The upper hinge pin of a small cabinet door must drop out of the frame when pulled by hand, so that the door lifts off for service. Heights run up the pin's axis from the underside of a 1 mm guide on the door: the door's flange is 1.5 mm thick with its top at 24 mm, the frame's 1 mm ledge starts at 26 mm, and all three have 4.5 mm holes, while the guide's upright leg stands 5 mm in front of the axis below it. A 3 N spring of 4.5 mm bore stands on the guide and pushes up on a DIN 6799 size 3.2 retaining ring at 19 mm, a sleeve stops that ring after 6 mm of travel, and a 3 × 24 mm slotted spring pin is the finger pull; the 1 kg door hangs 86 mm off the axis with its hinges 270 mm apart, indoors, and we build 3,000 a year.

Every feature here is round apart from one cross hole, so the pin is turned from free-cutting steel bar, cross-drilled and zinc plated for indoor use.

The door pulls sideways with only 1 × 9.81 × 86/270 = 3.1 N, so the holes and the spring set the diameter. At 4.2 mm the shank slides in both with 0.3 mm of play.

The shank is 30 mm long: 24 to the top of the door's flange, 2 across the gap, 1 through the ledge and 3 beyond it. Pulled down 6 mm, its tip comes level with the top of the flange. It has then left the frame but is still held in the door, ready to spring back. A 0.5 mm chamfer helps it find the ledge's hole.

The 7 mm head cannot pass the guide, so it stops the upward stroke, and it clears the guide's leg by 1.5 mm. It is 6 mm high, which leaves 1.5 mm of steel above and below the 3 mm hole for the finger pull. The ring's groove is 0.65 mm wide and 3.2 mm in diameter.

The part in CadQuery (millimetres):

```python
"""Sprung pin."""

import cadquery as cq

SHEET = 1
GAP = 2
PIN_D = 4.2
PIN_HEAD = 7
PIN_TIP = 3
GUIDE_DROP, CLIP_AT, CLIP_D, CLIP_T, CLIP_GROOVE = 24, 19, 3.2, 0.6, 0.65
PIN_TRAVEL = GAP + SHEET + PIN_TIP  # pulled right down, the tip is still in the door's flange
PIN_L = GUIDE_DROP + PIN_TRAVEL
PIN_GRIP = 6
TAIL_D = 3


def tube(outer, bore, length):
    return cq.Workplane("XY").circle(outer / 2).circle(bore / 2).extrude(length)


pin = (
    cq.Workplane("XY")
    .circle(PIN_HEAD / 2)
    .extrude(-PIN_GRIP)
    .union(cq.Workplane("XY").circle(PIN_D / 2).extrude(PIN_L))
    .faces(">Z")
    .edges()
    .chamfer(0.5)
)

# DIN 6799 groove
pin = pin.cut(tube(PIN_HEAD, CLIP_D, CLIP_GROOVE).translate((0, 0, CLIP_AT + CLIP_T - CLIP_GROOVE)))

# for an ISO 8752 spring pin
pin = pin.cut(
    cq.Workplane("XZ", origin=(0, 0, -PIN_GRIP / 2))
    .circle(TAIL_D / 2)
    .extrude(PIN_HEAD, both=True)
)

result = pin
```
